Two wooden wheels, glued together into a pair 32 mm thick with a 6.7 mm bore, have to turn freely at each end of a toy truck's rear axle beam. Design the fixed journal they run on. It stands on the beam's end grain, with the axle 9 mm above the beam's lower edge, and is clamped there by a 4.5 mm wood screw, 70 mm long under its 9 mm head. The screw needs at least 32 mm in the beam.

The journal must also stop the pair on the inside and set its side play, 0.5 to 1 mm after 0.1 mm of paint, without any adjustment by the fitter. The screw's head is the outer stop. At worst 126 N acts upward on the pair, 24 mm outside the beam's end. Dry rooms, no oil. Two per truck, 500 a year.

The fitter should only have to drive the screw tight, so the length of the piece sets the play. It is a flanged steel sleeve 35 mm long: 2 mm of flange, 32 mm for the wheels and 1 mm of play, 0.9 mm after paint. That leaves 35 mm of screw in the beam.

The journal is 6.2 mm across, which gives the wheels 0.5 mm of room, and its 4.6 mm bore just passes the screw. The 126 N acts 22 mm outside the flange: 2.8 Nm on a section modulus of 16.3 mm³, or 170 MPa. Drawn free-cutting steel yields at roughly 400 MPa. A 0.4 mm radius softens the corner at the flange.

The flange is 12 mm across, so it stays 3 mm inside the beam's lower edge. It spreads the clamping force on the wood and turns the wheel load into about 500 N of pull on the screw.

Journal, flange and bore are turned in one chucking from 12 mm bar, then zinc plated against rust.

The model, in CadQuery:

```python
"""Rear bush."""

import cadquery as cq

WHEEL_T = 16
BUSH_D, BUSH_BORE, BUSH_ROOT, FLANGE_D, FLANGE_T = 6.2, 4.6, 0.4, 12, 2  # clamped to the beam by the axle screw
SIDE_PLAY = 1  # the bush is so much longer than its wheels; their paint takes 0.1 of it
REAR_BUSH_L = FLANGE_T + 2 * WHEEL_T + SIDE_PLAY
length = REAR_BUSH_L

sleeve = (
    cq.Workplane("XY")
    .circle(FLANGE_D / 2)
    .extrude(FLANGE_T)
    .faces(">Z")
    .workplane()
    .circle(BUSH_D / 2)
    .extrude(length - FLANGE_T)
    .edges(cq.selectors.RadiusNthSelector(0))
    .edges("<Z")
    .fillet(BUSH_ROOT)
    .faces(">Z")
    .workplane()
    .hole(BUSH_BORE)
)

result = sleeve
```
